In each joint of a robot arm, a bundle of up to eight wires, at most 4.5 mm thick, comes up through a 15 mm hole in a round circuit board and turns outward to a plug. The joint twists the bundle up to 170° each way, and neither the plug nor the hole's edge may feel it. From the hole's centre and the board's plug side, the plugs stand 24.5 mm out at −62° and −28°, and are 14 mm high. One of the board's M2.5 screws, 25.5 mm out at −90°, may be used. The board is 1.6 mm thick, and an encoder ring turns 1.4 mm behind it, so nothing may stand out there. Each robot has 14 joints, which makes 840 a year.

Two jobs fall to one small part: line the hole and anchor the bundle. A 14.7 mm sleeve fills the hole and ends flush with the board's far side, clear of the encoder ring. Its 12 mm bore has a 0.8 mm chamfer where the wires leave.

A post rises beside the bore at −45°, midway between the two plugs, so the same guide serves either. Its top leans 45° outward, the way the wires turn toward the plug. The bundle is tied there, 13 mm above the board, and a wider head keeps the tie from slipping off. Left sharp, the upright's inner top edge would stand 0.6 mm above the slope that the bundle lies on, and the twisting wires would chafe on it. A 1.5 mm radius brings that edge level with the slope.

A 2 mm thick arm reaches the board's screw, so no extra hole is needed. The slanted post would need slides in a mould; sintered PA12 makes it without tooling and doesn't conduct.

CAD program (build123d, mm):

```python
"""Wire guide. Lines the drive board's hole, and takes the bus's twist before the plug. It lies on the board, under one of its screws."""

from dataclasses import dataclass
from build123d import *

CLEAR = {2: 2.4, 2.5: 2.9, 3: 3.4, 4: 4.5, 6: 6.6, 8: 9, 12: 13.5}
PLATE_T, SPIGOT_H, HOUSING_FLANGE_T = 3, 1.5, 3
SPIGOT_GAP = 0.5  # beyond each spigot of the bearing plate, so that only its flange seats
SPRING_ROOM = 1.5
ORING_SEAT = 0.8
TUBE_WALL = 0.75
BRAKE_FOOT = 3.5
POST_R = 25.5
POST_H = 11
SENSOR_H = 0.9
AIR_GAP = 0.5
BOARD_T = 1.6
DRIVE_HOLE_D = 15
BUS_IN = -62
BUS_OUT = -28
GUIDE_ANGLE, GUIDE_TIE, GUIDE_T, GUIDE_POST = (BUS_IN + BUS_OUT) / 2, (9, 13), 2, 90  # the tie's radius, and its height over the board


@dataclass(frozen=True)
class Core:
    """The sizes in a joint that its hollow shaft decides."""
    name: str
    shaft: str
    bearing: str
    journal: float
    bearing_d: float
    bearing_w: float
    inner_ring_d: float
    seal_d: float
    seal_w: float
    rotor_seat: float
    end_seat: float
    shaft_bore: float
    tube_bore: float
    tube_bearing: str
    tube_journal: float
    gear_len: float
    stator_len: float
    brake_nm: float
    lead_r: float
    preload: float  # N; more than the wave generator's thrust at peak torque

    plate_z = property(lambda c: -c.gear_len - PLATE_T)
    seat_z = property(lambda c: c.plate_z - HOUSING_FLANGE_T)
    stator_top = property(lambda c: c.plate_z - SPIGOT_H - SPIGOT_GAP)
    stator_end = property(lambda c: c.stator_top - c.stator_len)
    floor_z = property(lambda c: c.stator_end - 1)
    back_z = property(lambda c: c.floor_z - c.bearing_w - SPRING_ROOM - 1)
    board_z = property(lambda c: c.back_z - BRAKE_FOOT - POST_H)
    track_z = property(lambda c: c.board_z + SENSOR_H + AIR_GAP)
    nose_seal_d = property(lambda c: c.end_seat + 6)
    seal_top = property(lambda c: ORING_SEAT + c.seal_w)
    tube_d = property(lambda c: c.tube_bore + 2 * TUBE_WALL)
    tube_bearing_d = property(lambda c: c.tube_journal + 6)


SLIM = Core("Slim", "Slim", "6803", journal=17, bearing_d=26, bearing_w=5, inner_ring_d=19.9, seal_d=23, seal_w=3, rotor_seat=19.5, end_seat=16,
            shaft_bore=14, tube_bore=12, tube_bearing="6702", tube_journal=15, gear_len=20, stator_len=14, brake_nm=0.3, lead_r=21, preload=100)
ARM_BUNDLE = 4.5


def chamfered(outline):
    """The corners of an outline; a third number at a corner is its chamfer."""
    points = []
    for before, (r, z, *size), after in zip(outline[-1:] + outline[:-1], outline, outline[1:] + outline[:1]):
        corner = Vector(r, z)
        cuts = [corner + (Vector(*other[:2]) - corner).normalized() * size[0] for other in (before, after)] if size else [corner]
        points += [(round(p.X, 6), round(p.Y, 6)) for p in cuts]
    return list(dict.fromkeys(points))


def turned(outline, on=Plane.XY):
    """An outline of (radius, z), revolved about the plane's normal."""
    with BuildPart() as part:
        with BuildSketch(Plane(on.origin, on.x_dir, -on.y_dir)):
            Polygon(*chamfered(outline), align=None)
        revolve(axis=Axis(on.origin, on.z_dir))
    return part.part


def guide_tie():
    """Where the bus is tied to a wire guide; z runs along the wires, toward the plugs."""
    return Rot(0, 0, GUIDE_ANGLE) * Pos(GUIDE_TIE[0], 0, GUIDE_TIE[1]) * Rot(0, 45, 0)


liner, bore = DRIVE_HOLE_D / 2 - 0.15, SLIM.tube_bore / 2
with BuildPart() as guide:
    with BuildSketch(), PolarLocations(POST_R, 1, -GUIDE_POST):
        Circle(3)
        Rectangle(POST_R - liner, 4, align=(Align.MAX, Align.CENTER))
        Circle(CLEAR[2.5] / 2, mode=Mode.SUBTRACT)
    extrude(amount=GUIDE_T)
    add(turned([(bore, -BOARD_T, 0.3), (liner, -BOARD_T, 0.3), (liner, 0), (liner + 2, 0), (liner + 2, GUIDE_T), (bore, GUIDE_T, 0.8)]))
    with BuildSketch(), PolarLocations(GUIDE_TIE[0], 1, GUIDE_ANGLE):
        Rectangle(3, 4)
    extrude(amount=GUIDE_TIE[1] - 3.8)
    # The wires twist over the upright's inner top edge; the radius brings it level with the slope that they lie on
    fillet(min(guide.faces().sort_by(Axis.Z)[-1].edges(), key=lambda e: e.center().length), 1.5)
    with Locations(guide_tie() * Pos(ARM_BUNDLE / 2, 0, 0)):
        Box(2.5, 4, 7.5, align=(Align.MIN, Align.CENTER, Align.CENTER))  # its lower end lies inside the rounded edge
        with Locations((0, 0, 3.5)):
            Box(3.5, 5.5, 1.5, align=(Align.MIN, Align.CENTER, Align.CENTER))

result = guide.part
```
